The saddle of a tool grinder slides on scraped iron ways, and the work is ground dry. At the saddle's rear end a wiper has to keep the grit from being drawn in under it.

- Datum: middle of the dovetail, level with the flats; x across, z up, in mm.
- Ways: flats at z 0 out to x ±95; 60° dovetail, 20 high, and 120 wide at the top if its edges were sharp. They are cut upright at x ±58.85 from z 18 up, and the roots are relieved upright at x ±48.45 up to z 2.
- A stop groove, 14 wide and 8 deep, lies in the dovetail's top at x -49 to -35. It passes under the wiper over the foremost 49 of the travel, always beneath the saddle's way cover. The saddle clears the dovetail's top by 1.
- Saddle's rear face: at least x ±92, up to z 54, with M4 threads at (±80, 14) and (±35, 32).
- A tunnel, 40 wide and up to z 40, opens there; its screw ends short of the face. Close it above the dovetail. The ways' channel, 62 wide, may stay open.
- A steel plate behind the wiper clamps it and stays 1.5 clear of the ways.
- Motion: 150 by hand, so drag must be low. The ways are oiled.
- 300 a year.

Felt suits oiled, scraped iron: it soaks up oil, spreads it again and holds grit in its fibres. It is 4 mm thick.

The lower edge follows flats, flanks and top of the dovetail in one piece, so there are no joints in the corners. It also follows the relieved roots and the upright upper edges. A lip cut for a sharp dovetail would leave gaps for dust there, up to 0.75 mm wide at the roots and 0.5 mm at the upper edges. So the outline is upright at x ±48.05 up to z 2.4, then runs level out to the flank, and is upright again at x ±58.45 from z 18 to 19.6.

The stop groove stays open under the lip. A tongue of felt can't fill it, as the groove ends within the travel. Grit that gets through there reaches the dovetail's top. The saddle doesn't bear on that, but the oil for the flanks runs down over its edges and can take grit along, so here only the way cover guards the flanks.

The lower edge is cut about 0.4 mm oversize, so the ways squeeze the lip and it keeps touching as it wears. The clamping plate leaves only 1.5 mm of the lip without support, and less than 3 mm in the corners, where the felt reaches further in. That is less than the felt's thickness, so it cannot fold over as the saddle reverses.

The wiper is 184 mm wide and reaches up to z 44, which shuts the saddle's tunnel above the dovetail as well. Four 4.5 mm holes take the screws, two low down beside the dovetail and two above it.

A steel-rule die cuts outline and holes in one stroke. Such a die is cheap enough for 300 a year.

The part in build123d (millimetres):

```python
"""Way wiper, drawn flat: y is the brief's z, and the face at z = 0 lies on the saddle."""

from math import radians, tan
from build123d import *

UP = (0, 0, 1)
DOWN = (0, 0, -1)
RIGHT = (1, 0, 0)
BACK = (0, 1, 0)
ORIGIN = (0, 0, 0)
CUT, BASED = Mode.SUBTRACT, (Align.CENTER, Align.CENTER, Align.MIN)
CLEAR = {4: 4.5, 5: 5.5, 6: 6.6, 8: 9, 10: 11, 14: 15.5}
DOVETAIL_W = 120
DOVETAIL_H = 20
DOVETAIL_ANGLE = 60
GIB_FACE_X = 92
WIPER_H = 44
FELT_T = 4
WIPER_NIP = 0.4
WIPER_SCREWS = [(-80, 14), (-35, 32), (35, 32), (80, 14)]


def facing(at, way=UP, turn=0):
    """A place whose z axis points the given way."""
    return Plane(at, x_dir=BACK if way[0] else RIGHT, z_dir=way).location * Rot(0, 0, turn)


def level(points, z):
    return [(x, y, z) for x, y in points]


def outline(points):
    """A closed sketch through (u, v), or (u, v, corner radius)."""
    with BuildSketch() as sketch:
        with BuildLine():
            Polyline(*[point[:2] for point in points], close=True)
        make_face()
        for u, v, radius in (point for point in points if len(point) == 3):
            fillet(sketch.vertices().sort_by_distance((u, v, 0))[0], radius)
    return sketch.sketch


def prism(points, axis, ends, mode=Mode.ADD):
    """Extrudes an outline along an axis: (y, z) along X, (x, z) along Y, (x, y) along Z."""
    plane, way = {"X": (Plane.YZ, RIGHT), "Y": (Plane.XZ, BACK), "Z": (Plane.XY, UP)}[axis]
    extrude(Pos(Vector(way) * ends[0]) * (plane * outline(points)), ends[1] - ends[0], dir=way, mode=mode)


def bosses(d, length, places=(ORIGIN,), way=UP, mode=Mode.ADD):
    with Locations(*[place if isinstance(place, Location) else facing(place, way) for place in places]):
        Cylinder(d / 2, length, align=BASED, mode=mode)


def holes(d, depth, places=(ORIGIN,), way=DOWN):
    bosses(d, depth, places, way, CUT)


def dovetail_x(z):
    """Half the dovetail's width at a height over the ways."""
    return DOVETAIL_W / 2 - (DOVETAIL_H - z) / tan(radians(DOVETAIL_ANGLE))


def wiper_outline(gap):  # follows the dovetail's relieved roots and upright upper edges; the gap is negative, so the ways squeeze the lip
    relief, land = 2, DOVETAIL_H - 2
    root, edge, ledge = dovetail_x(0) + gap, dovetail_x(land) + gap, relief - gap
    half = [(GIB_FACE_X, WIPER_H, 3), (GIB_FACE_X, gap), (root, gap), (root, ledge), (dovetail_x(ledge) + gap, ledge), (edge, land), (edge, DOVETAIL_H + gap)]
    return half + [(-x, *rest) for x, *rest in reversed(half)]


t = FELT_T
gap = -WIPER_NIP

with BuildPart() as strip:
    prism(wiper_outline(gap), "Z", (-t, 0))
    holes(CLEAR[4], t, level(WIPER_SCREWS, 0))

result = strip.part
```
